- Holds the removable top cover of a drone to its frame, at the middle of a side wall. Two per drone, 400 a year.
- Datum: body centre, x outward through the wall's middle, z up from the middle of the 1 mm joint under the cover.
- Frame plate: 2 mm thick, underside at z = 20, edge at x = 171. It has two 3.4 mm holes at x = 161, y = ±7, for M3 screws from above.
- Cover: its inside is at x = 177 at z = 0 and leans inward by 3 degrees going up. An M3 screw enters square to it at z = 11, from outside.
- Keep above z = 1, where a foam seal lies.
- Load: the cover weighs about 0.5 kg; a landing at 2 g makes that 10 N.
- The cover's screw is undone at each service, and there is no access behind it for a spanner.

Two faces have to be joined, one level and one leaning by 3 degrees, and all three screws need a thread in the bracket because nobody can hold a nut. A bent strip does this in three operations: laser-cutting, one bend to an inside angle of 93 degrees, then drilling and tapping. The hole for the cover's screw has to wait for the bend: its edge lies only 2 mm from where the bend starts, 3 mm sheet needs about 6 mm there, and bending would pull a finished thread oval.

The sheet is 3 mm 5052-H32, which bends without cracking at the 3 mm inside radius. The load does not set that thickness. Ten newtons down at the cover's screw, 15 mm outside the flange's screws, give about 5 MPa across their holes. The threads set it: 3 mm gives M3 six turns.

The flange lies under the frame plate from x = 153, with two threads at x = 161. The web follows the cover's inside and ends just under z = 3, clear of the seal. Its single thread at z = 11 is square to the leaning face, so the screw's head sits flat on the cover.

The part in CadQuery (millimetres):

```python
"""Canopy bracket."""

import math
import cadquery as cq

SHELL_WALL = 2
SHELL_DRAFT = 3
WALL_R = 179
CANOPY_SCREW_Z = 11
ROOT_FLAT = 20
BRACKET_T, BRACKET_BEND, BRACKET_W, BRACKET_FROM, BRACKET_LOW = 3, 3, 26, 153, 3
BRACKET_HOLES = ((161, 7), (161, -7))


def sin(a):
    return math.sin(math.radians(a))


def cos(a):
    return math.cos(math.radians(a))


def tan(a):
    return math.tan(math.radians(a))


def on_wall(angle, side, z):
    """A place on the outside of a recessed wall, with its z pointing out."""
    lean = math.copysign(SHELL_DRAFT, z)
    turn = cq.Location((0, 0, 0), (0, 0, 1), angle)
    return turn * cq.Location((WALL_R - abs(z) * tan(SHELL_DRAFT), side, z), (0, 1, 0), 90 - lean)


def bracket_face(z):
    """Where the canopy's inside lies at the height z."""
    return WALL_R - SHELL_WALL / cos(SHELL_DRAFT) - z * tan(SHELL_DRAFT)


under, inside = ROOT_FLAT - BRACKET_T, BRACKET_T / cos(SHELL_DRAFT)

bracket = (
    cq.Workplane("XZ")
    .polyline([
        (BRACKET_FROM, ROOT_FLAT),
        (bracket_face(ROOT_FLAT), ROOT_FLAT),
        (bracket_face(BRACKET_LOW), BRACKET_LOW),
        (bracket_face(BRACKET_LOW) - BRACKET_T * cos(SHELL_DRAFT), BRACKET_LOW - BRACKET_T * sin(SHELL_DRAFT)),
        (bracket_face(under) - inside, under),
        (BRACKET_FROM, under),
    ])
    .close()
    .extrude(BRACKET_W / 2, both=True)
    .edges(cq.selectors.NearestToPointSelector((bracket_face(ROOT_FLAT), 0, ROOT_FLAT)))
    .fillet(BRACKET_BEND + BRACKET_T)
    .edges(cq.selectors.NearestToPointSelector((bracket_face(under) - inside, 0, under)))
    .fillet(BRACKET_BEND)
    .faces(">Z")
    .workplane(origin=(0, 0, ROOT_FLAT))
    .pushPoints(BRACKET_HOLES)
    .hole(3, BRACKET_T)
)

screw = cq.Workplane(cq.Plane(on_wall(0, 0, CANOPY_SCREW_Z))).circle(1.5).extrude(10, both=True)

result = bracket.cut(screw)
```
